A server's air intake is covered by a pad of 3 mm foam, too limp to slide by itself. This part carries the pad, so that a user can draw it out to the right and push it back without tools.

From the middle of the intake:
- Air holes in the wall behind cover 167 x 103 mm.
- Two rails, 160 mm long, guide the upper and lower edges. They leave 121.6 mm between them and 4.8 mm in front of the wall, and cover the outer 4 mm of each edge.
- Further right, everything passes a 4.7 mm gap.
- On the left, a stop on the wall ends the travel 88 mm from the middle.
- With the front door shut, a door part stands 90 mm to the right, up to 21 mm below the middle. Push buttons begin 24 mm above the middle, and lamps 109 mm to the right; neither may be covered at rest.

Yearly need: 20,000. Indoor dust, occasional washing.

Foam and frame together must pass a 4.7 mm gap, which leaves 1.7 mm for the frame. Black polycarbonate sheet of 1.0 mm gives 4.0 mm in all, and is springy enough to be handled out through a doorway. It is cut flat with a steel-rule die, and the foam is bonded round its rim.

The body is 176 x 120 mm, with 0.8 mm of play at each rail. The 7 mm rim reaches 3 mm past the rails' lips. At the two ends it covers about half of the outermost column of holes, a small loss that I accept for stiffness.

The left end tapers by 4 mm at each corner over 12 mm, so it finds the rails again. On the right, a 15 mm tab with a finger slot stands from 2 mm below to 20 mm above the middle. There it passes over the door part and ends short of buttons and lamps. The shut door then keeps the filter in.

The model, in CadQuery:

```python
"""Filter frame."""

import cadquery as cq

EYES_X = -116
INLET = (EYES_X, 94)
FILTER_W = 176
FILTER_H = 120
FRAME_T = 1
FRAME_RIM = 7
FILTER_LEAD = (12, 4)
PULL_Z = (92, 114)
PULL_L = 15


def rounded_plate(width, height, radius, center=(0, 0)):
    return (
        cq.Workplane("XY")
        .center(*center)
        .rect(width, height)
        .extrude(FRAME_T)
        .edges("|Z")
        .fillet(radius)
    )


def filter_outline():
    """Tapered at the end that leads into the rails."""
    x, y, (back, down) = FILTER_W / 2, FILTER_H / 2, FILTER_LEAD
    half = [(x, y), (back - x, y), (-x, y - down)]
    return half + [(u, -v) for u, v in half[::-1]]


tip = FILTER_W / 2 + PULL_L
pull_start = FILTER_W / 2 - FRAME_RIM
pull_y = sum(PULL_Z) / 2 - INLET[1]

frame = cq.Workplane("XY").polyline(filter_outline()).close().extrude(FRAME_T).edges("|Z").fillet(3)
pull = rounded_plate(tip - pull_start, PULL_Z[1] - PULL_Z[0], 4, ((pull_start + tip) / 2, pull_y))
window = rounded_plate(FILTER_W - 2 * FRAME_RIM, FILTER_H - 2 * FRAME_RIM, 4)
slot = cq.Workplane("XY").center(tip - 7.5, pull_y).slot2D(14, 8, 90).extrude(FRAME_T)

result = frame.union(pull).cut(window).cut(slot)
```
